Behind each plastic bumper of a 650 kg delivery vehicle lies a cross bar that holds the bumper and takes the pull when the vehicle is winched. Datum: the bar's middle, y along it.

- Two upright round tubes of 34 mm are welded on top at y = ±277. They drain into the bar, and the water must leave below. The bumper's floor lies against the bar's underside and has a 12 mm hole under each tube.
- Two struts hold it lengthwise at y = ±100, through lugs on its rear side.
- A 6 mm towing eye is welded on at y = 0. Pull: 2.5 kN, up to 30 degrees upward.
- The bumper hangs underneath on four M8 screws at y = ±130 and ±380. It must come off without access from above.
- Inside the bumper there are 930 mm of width.
- Salt spray. 400 a year.

The pull acts between two struts only 200 mm apart, so it bends the bar little: 2.5 kN x 200 / 4 = 125 N m. Its upward part, 1.25 kN, is carried between the tubes 554 mm apart and makes 173 N m. A 40 x 40 x 2 tube with 3.5 cm³ sees 36 and 50 MPa. Both peak at the eye and add up at the tube's corners, to 86 MPa at most, which is still far below S235's yield. Its flat faces suit the lugs and the eye.

It is sawn to 880 mm, which leaves 60 mm beyond the outer bumper screws and room at both ends inside the bumper.

The screws can't have loose nuts, since nobody reaches into the tube. Four 11 mm holes in the lower wall take blind rivet nuts M8.

Under each upright tube a 12 mm hole passes through both walls, so that water and primer run straight through instead of standing in the bar.

CAD program (OpenSCAD, mm):

```openscad
// Bumper bar.

$fn = 96;
eps = 0.01;

TUBE = 40;
TUBE_WALL = 2;
TUBE_R = 4;
RAIL_Y = 240;
FRAME_Y = 440;
HORN_D = 34;
HORN_Y = RAIL_Y + (TUBE + HORN_D) / 2;
HORN_WEEP_D = 12;
BUMPER_BOLT_Y = [-380, -130, 130, 380];
SIGNS = [1, -1];
INSERT_D = 11;

module rounded_square(w, h, r) {
    offset(r = r)
        square([w - 2 * r, h - 2 * r], center = true);
}

module box_tube(w, h, length, wall = TUBE_WALL, radius = TUBE_R) {
    rotate([90, 0, 0])
        linear_extrude(height = length, center = true)
            difference() {
                rounded_square(w, h, radius);
                rounded_square(w - 2 * wall, h - 2 * wall, radius - wall);
            }
}

// Each upright tube drains straight through it, and through the bumper below.
module bumper_bar() {
    difference() {
        box_tube(TUBE, TUBE, 2 * FRAME_Y);

        for (y = BUMPER_BOLT_Y)
            translate([0, y, -TUBE / 2 - eps])
                cylinder(d = INSERT_D, h = 4 + eps);

        for (s = SIGNS)
            translate([0, s * HORN_Y, 0])
                cylinder(d = HORN_WEEP_D, h = TUBE + 2 * eps, center = true);
    }
}

bumper_bar();
```
